This ring screws a fire nozzle onto a monitor's outlet and must spin freely on the nozzle while it is tightened. Datum: the nozzle barrel's rear face, z forward.

The barrel is Ø73.8, with a race for 35 stainless balls, 6.35 mm, on Ø74 at z = 7. They are fed in from outside. The outlet has a male 2.5 inch NH thread, Ø77.9, 7.5 per inch, 25.4 mm long, and presses an 81 × 5 mm gasket against the barrel's face, to 4.2 mm. The gasket must take all the tightening.

Stay within Ø101 behind z = 12, and Ø92.5 from there to z = 15, just behind a casting. Pressure pulls the joint apart with 7.6 kN at 16 bar. Crews tighten it with a hose spanner or a mallet, and it mustn't work loose. Wet, outdoors; 300 a year.

Thread, gasket recess and ball race share one axis, so the ring is turned from 6061-T6 tube. It is light, and the mill leaves six lugs standing, 12 mm wide and out to Ø100, for spanner or mallet. They end at z = 2; ahead of that the ring is round, Ø91.4, and stops at z = 14, clear of the casting.

It reaches 23.8 mm back, less than the male end's 25.4, so it cannot bottom on the outlet's shoulder before the gasket is tight. The gasket lies in an Ø82 recess, 6.3 deep, with 5 mm of wall round it.

The balls go in through an M8 hole, closed by a set screw. Under 7.6 kN each carries about 220 N lengthwise, and the steel will dent the aluminium race. I accept that, since the ring is only turned by hand without pressure. An M6 set screw in one lug bears on the male thread and keeps the ring from working loose.

CAD program (OpenSCAD, mm):

```openscad
// Nozzle coupling.

$fn = 144;
eps = 0.01;

RACE_FLANK = 0.55;
RACE_ANGLE = 35;
RACE_PLAY = 0.04;
RACE_BREAK = 0.2;
NH_D = 77.9;
NH_DEPTH = 23.8;
GASKET_D = 81;
GASKET_GROOVE = 6.3;
SWIVEL_D = 92;
SWIVEL_FRONT = 14;
LUG_D = 100;
LUG_W = 12;
LUG_FRONT = 2;
LUG_ANGLE = 35;
LUGS = 6;
SWIVEL_LOCK_Z = -15;
BARREL_D = 74;

// a ring of loose balls, and the plug of its loading hole
ROW_Z = 7;
ROW_BALL = 6.35;
ROW_PLUG = 8;
ROW_PLUG_ANGLE = 197;

LUG_FILLET = 5.5;

function arc(centre, r, from, to, steps = 12) =
    [for (i = [0:steps])
        let (a = from + (to - from) * i / steps)
        centre + r * [cos(a), sin(a)]];

// The section of the race in its bore, with broken edges.
module race() {
    // the radius of the race's flank, and how far its centre lies behind the ball's and to the other side
    r = RACE_FLANK * ROW_BALL;
    offset = r - ROW_BALL / 2 - RACE_PLAY;
    behind = offset * cos(RACE_ANGLE);
    aside = offset * sin(RACE_ANGLE);

    edge = BARREL_D / 2 + RACE_BREAK;
    half = sqrt(pow(r, 2) - pow(RACE_BREAK + behind, 2)) - aside;
    mouth = acos((RACE_BREAK + behind) / r);
    middle = asin(aside / r);

    polygon(concat(
        [[edge - 1, ROW_Z - half - 1]],
        arc([BARREL_D / 2 - behind, ROW_Z + aside], r, -mouth, -middle),
        // the two flanks meet at the middle of the race
        [for (i = [1:12]) arc([BARREL_D / 2 - behind, ROW_Z - aside], r, middle, mouth)[i]],
        [[edge - 1, ROW_Z + half + 1]]
    ));
}

// A place on a round face about z, with its own z pointing outward.
module radial(angle, r, z) {
    rotate([0, 0, angle]) translate([r, 0, z]) rotate([0, 90, 0]) children();
}

// A drilled hole down from z = 0 with the drill's point.
module drilled(d, depth) {
    rotate_extrude($fn = 96)
        polygon([[0, 1], [0, -depth - d / 2 / tan(59)], [d / 2, -depth], [d / 2, 1]]);
}

module lug_outline() {
    offset(r = -LUG_FILLET) offset(delta = LUG_FILLET) {
        circle(d = SWIVEL_D);
        for (i = [0:LUGS - 1])
            rotate(LUG_ANGLE + i * 360 / LUGS)
                translate([LUG_D / 2, 0])
                    square([LUG_D - SWIVEL_D + 8, LUG_W], center = true);
    }
}

module half_section() {
    outside = concat(
        [
            [LUG_D / 2 - 1, -NH_DEPTH],
            [LUG_D / 2, 1 - NH_DEPTH],
            [LUG_D / 2, LUG_FRONT - 2],
            [SWIVEL_D / 2 - 0.3, LUG_FRONT]
        ],
        arc([SWIVEL_D / 2 - 2.3, SWIVEL_FRONT - 2], 2, 0, 90)
    );
    inside = [
        [BARREL_D / 2 + 0.5, SWIVEL_FRONT],
        [BARREL_D / 2, SWIVEL_FRONT - 0.5],
        [BARREL_D / 2, 0],
        [GASKET_D / 2 + 0.5, 0],
        [GASKET_D / 2 + 0.5, -GASKET_GROOVE],
        [NH_D / 2, -GASKET_GROOVE],
        [NH_D / 2, 1 - NH_DEPTH],
        [NH_D / 2 + 1, -NH_DEPTH]
    ];
    difference() {
        polygon(concat(outside, inside));
        race();
    }
}

difference() {
    rotate_extrude() half_section();

    // between the lugs
    translate([0, 0, -NH_DEPTH - eps])
        linear_extrude(LUG_FRONT + NH_DEPTH + eps)
            difference() {
                circle(LUG_D);
                lug_outline();
            }

    radial(ROW_PLUG_ANGLE, SWIVEL_D / 2, ROW_Z) drilled(ROW_PLUG, 10);
    radial(LUG_ANGLE + 60, LUG_D / 2, SWIVEL_LOCK_Z) drilled(6, 13);
}
```
